A push rod closes the two jaws of an underwater gripper through links. Design the block that joins rod and links and keeps the rod from turning. Sizes are in mm, forward from the rod's shoulder.

- Rod: a tail of 5 diameter and 8 length, with a 2 mm cross hole 4 forward.
- Link pins: 4 diameter, 13 forward and 5 to each side of the axis; they turn in the block.
- Links: 9 wide with round ends, above and below the block, 8.4 apart.
- Two cheek plates, 6 thick and 14.8 apart, enclose it all. Each has a 6 wide slot on the centreline, which with the jaws closed runs straight from 14 behind the shoulder to 28.5 forward; its round ends lie beyond.
- Stroke: 14, backward to open.
- Push: 710 N. Each link runs 21 sideways for 12 forward when closed, and one jaw may take the whole load.
- Water with silt.
- 20 a year.

If one jaw takes everything, its link pushes the block sideways with 710 × 21 / 12 = 1,240 N. The rod shouldn't bend under that, so the block is guided in the cheeks' slots.

The body is 20 × 27 × 8 mm, which leaves 0.2 mm to the links on each side. Guide lugs stand out above and below, 25 mm over both, so they reach 5.1 mm into each slot. They are 5.92 mm wide, for 0.08 mm of play. I put one pair at the back and one at the front: the 14 mm between them lets the 9 mm links swing, and the long base resists tilting. Spread over the lugs, the side load is 1,240 / (4 × 5.1 × 6.5) = 9 MPa.

It is milled from 6061-T6 and hard anodised against silt. The link pins run in reamed 4.1 mm holes. If one jaw takes everything, its pair of links carries 1,430 N, or 45 MPa in the pin's hole. The rod's tail goes into a blind 5 mm hole with a 2 mm cross pin, and its shoulder pushes on the back face.

CAD program (build123d, mm):

```python
"""Crosshead. Forward is +y, and the rod's shoulder lies at y = 327."""

import math
from build123d import *

ROD_END_D, ROD_END_L, ROD_PIN_D, ROD_PIN_AT = 5, 8, 2, 4
TONGUE_Z1 = 313
STROKE = 14
JAW_T = 8
LINK_HOLE_D = 4.1
CROSS_PIN = (5, 340)
CROSSHEAD_W = 20
CROSSHEAD_L = 27
GUIDE_W, GUIDE_L, GUIDE_H, GUIDE_PLAY = 6, 6.5, 25, 0.08  # lugs before and behind the link pins run in a slot in each cheek
CROSSHEAD_Z = TONGUE_Z1 + STROKE
UP = (0, 0, 1)
FORE = (1, 0, 0)
UNDER = (Align.CENTER, Align.CENTER, Align.MAX)
SIDES = (1, -1)


def tan(degrees):
    return math.tan(math.radians(degrees))


def at(x, y, z, up=UP, ahead=None):
    return Plane((x, y, z), x_dir=ahead, z_dir=up).location


ROD_HOLE = at(0, CROSSHEAD_Z, 0, (0, -1, 0))
CROSSHEAD_PIN = at(CROSSHEAD_W / 2, CROSSHEAD_Z + ROD_PIN_AT, 0, FORE)


def drilled(places, diameter, depth):
    with Locations(*places):
        Cylinder(diameter / 2, depth, align=UNDER, mode=Mode.SUBTRACT)


def blind(places, diameter, depth):
    """Holes that end in the drill's point."""
    drilled(places, diameter, depth)
    with Locations(*(place * Pos(0, 0, -depth) for place in places)):
        Cone(0, diameter / 2, diameter / 2 * tan(31), align=UNDER, mode=Mode.SUBTRACT)


with BuildPart() as part:
    with Locations((0, CROSSHEAD_Z + CROSSHEAD_L / 2)):
        Box(CROSSHEAD_W, CROSSHEAD_L, JAW_T)
        with GridLocations(0, CROSSHEAD_L - GUIDE_L, 1, 2):
            Box(GUIDE_W - GUIDE_PLAY, GUIDE_L, GUIDE_H)
    with Locations(*((s * CROSS_PIN[0], CROSS_PIN[1]) for s in SIDES)):
        Hole(LINK_HOLE_D / 2)
    blind([ROD_HOLE], ROD_END_D, ROD_END_L + 1)
    drilled([CROSSHEAD_PIN], ROD_PIN_D, CROSSHEAD_W)

result = part.part
```
